We need a lid for the upright tube that shields the top of the saw's left guide column. The tube stands on the moving saw frame, has an outside diameter of 110 mm and a wall of 3 mm, and its upper end is sawn square. The column inside is 80 mm across and stays still while the frame slides on it. With the frame right down, the column's top is still 77 mm below the tube's end.

The lid keeps water-based coolant, chips and workshop dust off the column's ground surface. It carries no working load. Air gets in and out at the tube's lower end, so the lid may be tight. Nothing under it needs service, and it never has to come off. The tube is mild steel and is painted with the frame. We build 400 saws a year, with one lid each.

The lid has to shut a steel tube for good and carries nothing, so a plain disc is enough. It is laser-cut from 2 mm DC01 sheet, welded to the tube and painted with the frame.

- **Diameter 110 mm.** The disc lies on the tube's end and is flush with its outside. It bears on the whole 3 mm wall and leaves no ledge where chips collect. A disc let into the bore would have to fit the tube's inside diameter; this one needs no fit.
- **No holes.** The tube breathes at its lower end, and a vent or screw hole here would let coolant drip onto the column.
- **Flat underside.** The column stays 77 mm away, so the lid needs no dome.

The disc weighs 0.15 kg: 9503 mm² x 2 mm x 7.85 g/cm³. That is nothing to the lift.

The model, in OpenSCAD:

```openscad
// Tube lid.

$fn = 180;

BARREL_D = 110;
GUARD = 2;

cylinder(d = BARREL_D, h = GUARD);
```
